A 400 A breaker lies on its side in a switchgear drawer, with its outgoing terminals, tapped M10, one above another, 45 apart. This conductor joins the highest to a plug contact that lies 91 to the right and 85 lower. All depths are from the terminal pad's face. Two jaws grip a 5 mm conductor on 6 mm pegs, 187 behind; their stops touch it 30 beyond. The plug's floor, 171 to 174 behind, has a slot of 5.4 x 26.6 and has to retain the conductor when the drawer is withdrawn. A current transformer with a window of 11 x 31 is slid on from the rear and occupies 76 to 108 behind. The two lower phases, 30 mm wide, cross underneath in front of the pad's face. Keep 14 mm of air to them. We use 2,400 a year.

Going down 85 mm by bending would take extra folds. Instead the step is cut into the flat blank, and one right-angle bend remains.

The strip is copper ETP, 30 x 5 mm: 400 / 150 = 2.7 A/mm² on its plain run. It goes right, turns back, and starts down 21.5 mm behind the pad, so it drops behind the two lower phases with about 17 mm of air. The slope takes 42 mm and ends just before the transformer, which needs a straight length.

At 30 mm the strip passes the 31 mm window. Behind the transformer it narrows to a 26 mm tongue; the shoulders left at each side bear on the plug's floor as the drawer comes out. A 6.4 mm hole holds the jaws' pegs, and 40 mm of tongue beyond it meets their stops. The terminal's hole is 11 mm.

The blank is laser-cut, bent, tinned and epoxy coated from the terminal's contact face to just before the shoulders. The tongue stays free of epoxy: with 0.25 mm a side it would be 5.5 mm thick, and the floor's slot is 5.4 mm.

The model, in build123d:

```python
"""Tall load link L1. x runs to the right, y to the rear and z up.
The terminal pad's face lies at y = 224, and the middle of the terminal's hole at x = 349, z = 185."""

from math import radians, sin, tan
from types import SimpleNamespace
from build123d import *

W = 1000
FACE = -25
PLUG_Z = 100
OUT_X = 490
OUT_PITCH = 50
SHAFT_X = 237
RACK_Z = 40
TRAY_BACK = 375
LINK_T = 5
LINK_BEND = 7.5
LINK_SHOULDER = 30
TONGUE = (26, 40)
JAW_Y = 411
JAW_HEEL = -13
JAW_PEG = (6, 1.2)
SHROUD_FLOOR = (20, JAW_Y + JAW_HEEL - TRAY_BACK - 0.1)
TALL = SimpleNamespace(
    name="Tall", amps=400, pitch=300, wall=280, shaft_z=140, hinge=180, yoke="Tall hinge yoke", pin="Tall hinge pin", rail="Tall tie rail",
    locks=(100, 225), lever=95, tail=30, window=(285, 321, 55, 77), flag_x=304.5,
    cheek=319, latch_x=320.7, nose=4, button=(9, 12), button_at=(FACE - 4, 42.5), latch_hole=(-5.5, 10.5, RACK_Z - 8, RACK_Z + 8, 3),
    case=(255, 140, 100), base_y=250, pad=26, poles=45, stud_x=112, stud=10, link_w=30, run_x=78, clip="Jaw spring", clip_t=0.8, mounts=[(u, v) for u in (-85, 85) for v in (-22.5, 22.5)])
CUT, KEEP = Mode.SUBTRACT, Mode.INTERSECT
BOTH = (-1, 1)


def outline(*corners):
    """A face through corners (u, v) or (u, v, radius)."""
    points, ends, edges = [Vector(c[:2]) for c in corners], [], []
    for k, corner in enumerate(corners):
        here, r = points[k], corner[2] if len(corner) > 2 else 0
        back, on = (points[k - 1] - here).normalized(), (points[(k + 1) % len(points)] - here).normalized()
        half = radians(back.get_angle(on)) / 2
        ends.append((here + back * r / tan(half), here + on * r / tan(half)))
        if r:
            edges.append(Edge.make_three_point_arc(ends[k][0], here + (back + on).normalized() * (r / sin(half) - r), ends[k][1]))
    edges += [Edge.make_line(a[1], b[0]) for a, b in zip(ends, ends[1:] + ends[:1]) if (a[1] - b[0]).length > 1e-5]
    face = Face(Wire.combine(edges, tol=1e-4)[0])
    return face if face.normal_at().Z > 0 else -face


def folded(path, t, side=1, r=None):
    """The section of a strip of thickness t bent along a path; the metal lies to its left (1), its right (-1) or astride it (0)."""
    points, r = [Vector(p) for p in path], r or t
    ways = [(b - a).normalized() for a, b in zip(points, points[1:])]
    left, right = [], []
    for point, before, after in zip(points, ways[:1] + ways, ways + ways[-1:]):
        mitre, turn = Vector(0, 0, 1).cross(before + after) / (1 + before.dot(after)), round(before.cross(after).Z, 6)
        for edge, sign in ((left, 1), (right, -1)):
            at = point + mitre * t * (side + sign) / 2
            edge.append((at.X, at.Y, 0 if not turn else r if turn * sign > 0 else r + t))
    return outline(*right, *left[::-1])


def discs(d, points=((0, 0),)):
    return [Pos(u, v) * Face(Wire.make_circle(d / 2)) for u, v in points]


def on_x(x, *faces):
    """Faces drawn in (y, z), on the plane at x, facing +x."""
    return Sketch([Plane.YZ.offset(x) * f for f in faces])


def on_y(y, *faces):
    """Faces drawn in (x, z), on the plane at y, facing +y."""
    return Sketch([Plane((0, y, 0), (1, 0, 0), (0, 1, 0)) * upward(f.mirror(Plane.XZ)) for f in faces])


def on_z(z, *faces):
    """Faces drawn in (x, y), on the plane at z, facing +z."""
    return Sketch([Plane.XY.offset(z) * f for f in faces])


def upward(face):
    return face if face.normal_at().Z > 0 else -face


def power_link(size, phase, plan, step_y):
    """A flat link from a pole of the breaker to a pair of jaws: bent to the plan, and stepped on edge to the plugs' level.
    Its tongue passes the floor of the plug, on which its shoulders bear as the drawer is drawn."""
    z, shoulder, end, half = size.shaft_z + (1 - phase) * size.poles, TRAY_BACK + SHROUD_FLOOR[0] - 0.2, JAW_Y + TONGUE[1], TONGUE[0] / 2
    level = [(0, z), (step_y, z), (step_y + 42, PLUG_Z), (TRAY_BACK, PLUG_Z)] if z != PLUG_Z else [(0, z), (TRAY_BACK, z)]
    edge = [(TRAY_BACK, size.link_w / 2), (shoulder - 10, LINK_SHOULDER / 2), (shoulder, LINK_SHOULDER / 2), (shoulder, half), (end - 2, half), (end, half - 2)]
    tongue = outline(*[(y, PLUG_Z + s * v) for s in BOTH for y, v in edge[::s]])
    way = 1 if plan[0][0] > SHAFT_X else -1
    with BuildPart() as link:
        extrude(on_z(0, folded([(SHAFT_X + way * (size.stud_x - size.link_w / 2), plan[0][1]), *plan, (plan[-1][0], end)], LINK_T, 0, LINK_BEND)), size.pitch)
        extrude(on_x(0, *(folded(level, size.link_w, 0, 3) + tongue).faces()), W, mode=KEEP)
        extrude(on_y(plan[0][1], *discs(size.stud + 1, [(SHAFT_X + way * size.stud_x, z)])), LINK_T, both=True, mode=CUT)
        extrude(on_x(plan[-1][0], *discs(JAW_PEG[0] + 0.4, [(JAW_Y, PLUG_Z)])), LINK_T, both=True, mode=CUT)
    return link.part


def pad_y(size):
    return size.base_y - size.pad - LINK_T / 2


size = TALL
phase = 0

result = power_link(size, phase, [(OUT_X + (phase - 1) * OUT_PITCH, pad_y(size))], pad_y(size) + 24)
```
